This is the surface that lifts a pallet on a rail shuttle: one runs along each side and rises 40 mm. Sizes are from the cart's centreline, its mid-length and the strip's lowered top.

- It lies on a steel beam 8 mm down, which bears it from 300 to 330 and 400 to 467 across. The beam has M6 threads at 312 and 456 across, 147 and 441 along.
- It carries 7.4 kN.
- The deck ends at 250, its top 24 down. Nothing may pass 498 across or 474 along.
- It must screen the gaps at both long edges, no deeper than 64.
- Wheels, 100 mm across, stand from 468 to 500, centred 350 along and 70 down, on 35 mm axles.
- A loose cover plate hangs at the inner edge on three 4.2 mm studs, 0 and 420 along, 34 down. It slides 18 down and 3 up.
- Pallets may shift on it when the cart brakes.
- 300 a year.

The section is the same along the whole length and has a top, slopes and side skirts, so it is extruded in 6063-T6 and sawn to 944 mm. That leaves 2 mm to the limit at each end.

It runs from 254 to 495 across. The top is 8 mm thick, with five rounded lengthwise grooves about 3 deep, which leaves 5 under them. The long inner slope and the rounded outer edge leave no sharp corner along the sides against a pallet's boards. They do nothing for the ends, where the saw leaves square top edges and a pallet that shifts in braking drags across them. So both ends are rounded to 2 mm after sawing, over the slopes and in the grooves too. Skirts 4 mm thick reach 60 down and screen both gaps, except that with the strip raised the inner one ends 4 above the deck's top; there the cover plate closes the gap.

A router then cuts what the extrusion can't have. Wheel gaps 110 long in the outer skirt end 4 mm above the wheels. Axle gaps 36 long in the inner one end 4.5 above the axles. Three upright slots, 5 × 25.2, give the cover plate its travel.

Eight holes are countersunk, so the screws' heads stay below the pallet.

The part in CadQuery (millimetres):

```python
"""Strip."""

import cadquery as cq

AXLE_Y = 350
STRIP_L, STRIP_T, SKIRT_T = 944, 8, 4
STRIP_IN, STRIP_FLAT, STRIP_OUT, SLOPE_DROP, SKIRT_Z = 254, (300, 482), 495, (21, 15), -60  # across: inner edge, flat top, outer edge; then the fall of the inner and outer slopes, and the skirts' lower edge
GROOVE_X, GROOVE_W, GROOVE_DEEP = [334 + 19 * k for k in range(5)], 13, 3.5
END_R, END_LOW = 2, -28  # the round on the sawn ends' top edges, and how far down the skirts it runs
SKIRT_GAPS, GAP_R = [(STRIP_OUT - SKIRT_T / 2, 110, -16), (STRIP_IN + SKIRT_T / 2, 36, -48)], 5  # x, length and top of the gaps for wheels and axles
DROP = 18
DROP_PINS = [(y, -34) for y in (-420, 0, 420)]
DROP_PIN = (4.2, 6)
DROP_SLOT = 5
DROP_SPARE = 3
STRIP_SCREWS = [(x, y) for x in (312, 456) for y in (-441, -147, 147, 441)]
CLEAR = {3: 3.4, 4: 4.5, 5: 5.5, 6: 6.6, 8: 9, 10: 11, 12: 13.5, 14: 15.5}
SUNK = {6: 13.5, 14: 31.5}  # mouths of the countersinks for ISO 10642
SIDES = (1, -1)


def outline(corners):
    """A face through corners (x, y) or (x, y, radius)."""
    points = [c[:2] for c in corners]
    face = cq.Sketch().polygon([*points, points[0]])
    for x, y, *radius in corners:
        if radius:
            face = face.reset().vertices(cq.selectors.NearestToPointSelector((x, y, 0))).fillet(radius[0])
    return face.reset()


def across_y(section, length):
    """A section in x and z, drawn out along y to both sides."""
    return cq.Workplane("XZ", origin=(0, length / 2, 0)).placeSketch(section).extrude(length)


STRIP_SECTION = [(STRIP_IN, SKIRT_Z, 1), (STRIP_IN + SKIRT_T, SKIRT_Z, 1), (STRIP_IN + SKIRT_T, -SLOPE_DROP[0] - 3, 2), (STRIP_FLAT[0] - 7, -STRIP_T, 2), (STRIP_FLAT[1] + 2, -STRIP_T, 2),
                 (STRIP_OUT - SKIRT_T, -SLOPE_DROP[1] - 2, 2), (STRIP_OUT - SKIRT_T, SKIRT_Z, 1), (STRIP_OUT, SKIRT_Z, 1), (STRIP_OUT, -SLOPE_DROP[1], 10), (STRIP_FLAT[1], 0, 10),
                 *[c for x in reversed(GROOVE_X) for c in [(x + GROOVE_W / 2, 0, 3), (x, -GROOVE_DEEP, 4), (x - GROOVE_W / 2, 0, 3)]], (STRIP_FLAT[0], 0, 15), (STRIP_IN, -SLOPE_DROP[0], 5)]

strip = across_y(outline([(x, END_LOW) if z == SKIRT_Z else (x, z, *r) for x, z, *r in STRIP_SECTION]), STRIP_L)  # the top, with short skirts
strip = strip.edges("|X").edges(">Z").fillet(END_R)  # the round runs on through the grooves and over the slopes
for x in (STRIP_IN, STRIP_OUT - SKIRT_T):  # the rest of the skirts, with square ends
    strip = strip.union(across_y(outline([(x, END_LOW), (x, SKIRT_Z, 1), (x + SKIRT_T, SKIRT_Z, 1), (x + SKIRT_T, END_LOW)]), STRIP_L))

strip = strip.copyWorkplane(cq.Workplane("XY")).pushPoints(STRIP_SCREWS).cskHole(CLEAR[6], SUNK[6], 90)

for x, long, top in SKIRT_GAPS:
    gap = cq.Workplane("XY").box(4 * SKIRT_T, long, -SKIRT_Z).edges("|X").fillet(GAP_R)
    for s in SIDES:
        strip = strip.cut(gap.translate((x, s * AXLE_Y, top + SKIRT_Z / 2)))

slots = (
    cq.Workplane("YZ", origin=(STRIP_IN, 0, 0))
    .pushPoints([(y, z + (DROP_SPARE - DROP) / 2) for y, z in DROP_PINS])
    .slot2D(DROP + DROP_SPARE + DROP_PIN[0], DROP_SLOT, 90)
    .extrude(SKIRT_T)
)
strip = strip.cut(slots)

result = strip
```
